A robot's turning axis is driven from a motor beside it, while cables rise through the middle. This part takes the drive from the motor's pinion to the hollow input of the reducer below. Datum: the input's top face is z = 0, and the axis is vertical.

- Input: a 110 mm spigot 5 mm high, and eight M8 threads, 14 mm deep, on a 140 mm circle.
- Pinion: module 2, 25 teeth, 20° pressure angle, from z = 4 to 34, with its axis 143 mm away.
- Above, a 100 × 125 × 13 mm ball bearing at z = 50 to 63 guides this part and holds it down.
- An 80 mm cable sleeve passes through and turns at a different speed.
- Peak torque 349 N·m; about 710 rpm; in grease.
- 800 a year.

With the pinion at 143 mm and module 2, this gear has 2 × 143 / 2 − 25 = 118 teeth. The tooth force is 349 / 0.118 = 2,960 N. On a face 26 mm wide that is 57 MPa per unit of module and width, easy for case-hardened 16MnCr5. The pinion overlaps the teeth by 2 mm at each end, so small height errors don't shorten the contact.

I turn the blank, hob the teeth, harden, and grind the two faces that set the running: the 110 mm pilot and the 100 mm bearing seat. A 108 mm neck between teeth and seat forms the bearing's shoulder at z = 50. The bore is 88 mm, which leaves 4 mm all round the sleeve.

Eight M8 screws clamp the gear to the input. At 24 kN each they hold 8 × 24 × 0.15 × 70 = 2,000 N·m by friction, so no key is needed.

The model, in CadQuery:

```python
"""Centre gear."""

import math
import cadquery as cq

TIGHT = 0.012
LEAD = 0.5
CENTRE_SEAT = 316
SLEEVE_D = 80
CENTRE_Z, CENTRE_CIRCLE, CENTRE_PILOT = 266, 140, 110
BACKLASH = 0.08

MODULE, COUNT, Z0, Z1 = 2, 118, 6, 32
PITCH_R = MODULE * COUNT / 2
TIP_R = PITCH_R + MODULE


def involute_half(module, count, r):
    """Half the angle of a tooth at radius r, for a pressure angle of 20 degrees."""
    inv = lambda a: math.tan(a) - a
    base = module * count / 2 * math.cos(math.radians(20))
    return (math.pi / 2 - BACKLASH / module) / count + inv(math.radians(20)) - inv(math.acos(min(base / r, 1)))


def tooth_gaps():
    """The gaps of spur teeth, with the root that a hob leaves; a tooth stands on +x."""
    tip, depth = 0.38 * MODULE, 0.87 * MODULE
    offset = math.pi * MODULE / 4 + BACKLASH / 2 - depth * math.tan(math.radians(20)) - tip / math.cos(math.radians(20))
    flank = []
    for lean in map(math.radians, (0, 25, 50, 70)):
        along, up = depth * math.tan(lean) + tip * math.sin(lean), PITCH_R - depth - tip * math.cos(lean)
        flank.append((math.hypot(along, up), math.atan2(along, up) - (depth * math.tan(lean) - offset) / PITCH_R))
    for k in (-0.4, 0, 0.6, 1.2):
        r = PITCH_R + MODULE * k
        flank.append((r, math.pi / COUNT - involute_half(MODULE, COUNT, r)))

    left = [(r * math.cos(a), r * math.sin(a)) for r, a in flank]
    right = [(x, -y) for x, y in reversed(left)]
    gap = (
        cq.Workplane("XY", origin=(0, 0, Z0))
        .moveTo(*left[0])
        .spline(left[1:], includeCurrent=True)
        .lineTo(*right[0])
        .spline(right[1:], includeCurrent=True)
        .close()
        .extrude(Z1 - Z0)
        .val()
    )
    return cq.Compound.makeCompound(
        [gap.rotate(cq.Vector(0, 0, 0), cq.Vector(0, 0, 1), 360 * (k + 0.5) / COUNT) for k in range(COUNT)]
    )


hub_r = 164 / 2
shoulder_r = 108 / 2
seat_r = (100 + TIGHT) / 2  # 6820 bearing
bore_r = (SLEEVE_D + 8) / 2
pilot_r = CENTRE_PILOT / 2
seat_z = CENTRE_SEAT - CENTRE_Z
top = seat_z + 13

# (radius, height), with a lead-in at every outside corner
profile = [
    (hub_r - LEAD, 0), (hub_r, LEAD),
    (hub_r, Z0),
    (TIP_R - LEAD, Z0), (TIP_R, Z0 + LEAD),
    (TIP_R, Z1 - LEAD), (TIP_R - LEAD, Z1),
    (shoulder_r, Z1),
    (shoulder_r, seat_z - LEAD), (shoulder_r - LEAD, seat_z),
    (seat_r, seat_z),
    (seat_r, top - LEAD), (seat_r - LEAD, top),
    (bore_r + LEAD, top), (bore_r, top - LEAD),
    (bore_r, 6 + LEAD), (bore_r + LEAD, 6),
    (pilot_r, 6),
    (pilot_r, LEAD), (pilot_r + LEAD, 0),
]

gear = (
    cq.Workplane("XZ")
    .polyline(profile)
    .close()
    .revolve(360, (0, 0, 0), (0, 1, 0))
    .cut(tooth_gaps())
)

# M8 clearance holes, counterbored from the top of the teeth
result = (
    gear.copyWorkplane(cq.Workplane("XY", origin=(0, 0, Z1)))
    .polarArray(CENTRE_CIRCLE / 2, 22.5, 360, 8)
    .cboreHole(9, 14, 9)
)
```
